- Closes the gas bay in the belly of a small jumping robot; the user removes it to change cartridges.
- Datum: a point in the bay's opening, x forward, y left, in mm.
- Opening in the flat belly sheet: corners (21.5, 68), (-21.5, 68), (-21.5, -53), (-3.5, -73), (21.5, -73).
- Four M2.5 threads at (-24.5, 64), (-24.5, -42), (24.5, -42) and (19, 72).
- A vent discharges downwards at (-1, 26) and (-1, 17), each 8 wide. Leaked propane and nitrous oxide, both heavier than air, and rain must also get out.
- A rubber cradle is glued inside, over x ±20 and y -37 to -27. It steadies two cartridges of 82 g together, which a hard landing presses down with about 430 times their weight.
- Free area outside: 70 x 170. Stones and mud.
- 50 a year.

The bay has to breathe, so this lid needs no gasket and can be one flat sheet. I laser-cut it from 2.5 mm 6061, with no bends and no tool.

At 58 x 154 mm it laps the opening by 7.5 mm along the sides and 4 mm at the narrowest end. The corners are rounded to 8 mm. Four 2.9 mm holes take the M2.5 screws; the unequal pattern lets it go on one way only.

Two groups of four slots, 20 x 1.5 mm, let heavy gas and water fall out. One group lies under the vent. The other is at the far end, 2 mm clear of the cradle, so air can pass through the bay. The narrow slots keep larger stones out.

Two of the screws sit 5 mm beyond the cradle's edge, so the cartridges' push has a short way to them. That push sets the sheet's thickness. In a hard landing it is 0.082 kg x 430 x 9.81 m/s2, or about 350 N. If the cradle takes it all, it bends the sheet between these two screws, 49 mm apart, with 2.5 N m. The end slots cut across the line between the screws, so I count only the whole sheet under the cradle and 2 mm on each side of it. On that strip, 14 mm wide, it makes about 170 MPa, and 6061-T6 yields at about 275. A 0.8 mm sheet would be 40 g lighter, but there the push makes about 1,700 MPa. That sheet would stay bowed, and the cradle would no longer steady the cartridges.

CAD program (CadQuery, mm):

```python
"""Hatch."""

import cadquery as cq

SHEET = 2.5    # a hard landing presses the cartridges onto it
CLEARANCE = {2: 2.4, 2.5: 2.9, 3: 3.4, 4: 4.3, 5: 5.3}
RISER_Y = 15
HATCH_AT = (59.5, -11)
HATCH = (58, 154)
HATCH_POSTS = [(35, 53), (35, -53), (84, -53), (78.5, 61)]

hatch = (
    cq.Workplane("XY")
    .box(*HATCH, SHEET, centered=(True, True, False))
    .edges("|Z")
    .fillet(8)
    .faces(">Z")
    .workplane(origin=(0, 0, 0))
    .pushPoints([(x - HATCH_AT[0], y - HATCH_AT[1]) for x, y in HATCH_POSTS])
    .hole(CLEARANCE[2.5])
    .pushPoints([(x, y - HATCH_AT[1]) for y in (-60, RISER_Y) for x in (-9, -3, 3, 9)])  # these air and drain the gas bay, and let the vent's gas out
    .slot2D(20, 1.5, 90)
    .cutThruAll()
)

result = hatch
```
